This guide stands on the outer side of a tray lift's carriers, facing another guide, and is also a column of the mast.

Datum: lower floor, and the carrier's centreline.
- It stands on the floor and guides carriers up to 4,990 mm, where they turn away towards the mast's middle.
- 70 mm rollers, with a 4 mm chamfer on the end that faces this guide's web, run 28 to 47 mm from the centreline and press forward or backward with 250 N each, or up to 500 N below 770 mm and above 4,790 mm.
- 52 mm bearings roll on its front and rear edges, 27.5 mm from the centreline.
- One M18 x 1 sensor with a 15 mm nose watches the axle ends, 52 mm from the centreline, from no more than 12 mm. It sits 4,350 mm up on the left guide and 2,000 mm up on the right.
- Welded to its outer side: steel blocks at 4,670, 4,820 and 4,970 mm, and the mast's ties at 0, 1,244, 2,304, 3,364 and 4,424 mm.
- Damp air; 80 a year.

Rolled channel does both jobs, as column and as roller guide. The section is 80 x 45 x 4 mm in S235, which welds well and is painted against the damp. Its flanges stand 72 mm apart inside and give the 70 mm rollers 2 mm of play. Their edges face the carrier and form the path for the side bearings. One roller's 500 N, about 33 mm from the web since the chamfer bears nothing, and spread over 60 mm of flange, gives roughly 100 MPa. At the sawn top end only half that length bears it, which gives roughly 205 MPa, still below the steel's yield of 235 MPa.

It is sawn square at 4,990 mm. Rollers that come back from the turn enter through its open side, led in by their 4 mm chamfers, or, being round, lead themselves into its end, so it needs no lead-in.

The flat web is the mounting face for the blocks and the sensor. Two M18 x 1 holes are tapped straight through it, four threads deep, and a lock nut secures the sensor. With the 15 mm nose screwed fully in, the gap to the axle's end is 5.5 mm, well inside 12 mm. Each guide uses only one of the holes, but having both lets one piece serve either side.

The model, in build123d:

```python
"""Outer track. Z runs up from the lower floor, and Y from the web's outer face towards the carrier, whose centreline lies at y = 72.5."""

from collections import namedtuple
from build123d import *

UP = (0, 0, 1)
RIGHT = (1, 0, 0)
BACK = (0, 1, 0)
PITCH = {5: 0.8, 6: 1, 8: 1.25, 10: 1, 12: 1.75, 14: 2, 16: 2, 18: 1}  # M18 x 1 is the sensors' thread
Bore = namedtuple("Bore", "at along d depth thread", defaults=(0,))  # thread: the tapped length
DECK = 3300
GUIDE_Z = DECK + 1690
TRACK = (80, 45, 4)
SWITCH_Z = (DECK + 1050, 2000)  # the sensor's height on the left guide, and on the right one
OUTER_TRACK_HOLES = [Bore((0, 0, z), BACK, 18, TRACK[2], TRACK[2]) for z in SWITCH_Z]


def at(x=0, y=0, z=0, axis=UP, x_dir=None):
    """A place whose Z is the axis; where that lies level, its Y points up."""
    return Plane((x, y, z), x_dir or (RIGHT if axis[2] else (-axis[1], axis[0], 0)), axis).location


def outline(points):
    """A face through (x, y), or (x, y, radius) at a round corner."""
    face = Face(Wire.make_polygon([p[:2] for p in points]))
    face = face if face.normal_at().Z > 0 else Face(Wire.make_polygon([p[:2] for p in points[::-1]]))
    for radius in sorted({p[2] for p in points if len(p) > 2}):
        spots = [Vector(p[:2]) for p in points if p[2:] == (radius,)]
        face = face.fillet_2d(radius, [v for v in face.vertices() if any((Vector(v) - s).length < 1e-4 for s in spots)])
    return face


def both_sides(points):
    """The right half of an outline, and its mirror image."""
    return [*points, *((-p[0], *p[1:]) for p in points[::-1])]


def channel_section(w, h, wall):
    return outline(both_sides([(w / 2, 0), (w / 2, h), (w / 2 - wall, h), (w / 2 - wall, wall)]))


def drill(holes):
    """Cuts the holes in the piece being built; a blind tapped hole ends in its core drill's point."""
    tools = []
    for h in holes:
        core = round(h.d - PITCH[h.d] + 0.01, 1) / 2 if 0 < h.thread < h.depth else 0
        end = [(h.d / 2, h.thread), (core, h.thread), (core, h.depth), (0, h.depth + 0.6 * core)] if core else [(h.d / 2, h.depth), (0, h.depth)]
        tools.append(at(*h.at, h.along) * Solid.revolve(Plane.XZ * outline([(0, 0), (h.d / 2, 0), *end]), 360, Axis.Z))
    for tool in tools:
        add(tool, mode=Mode.SUBTRACT)


section = channel_section(*TRACK)
cut_length = GUIDE_Z
holes = OUTER_TRACK_HOLES

with BuildPart() as bar:
    extrude(section, cut_length, dir=UP)
    drill(holes)

result = bar.part
```
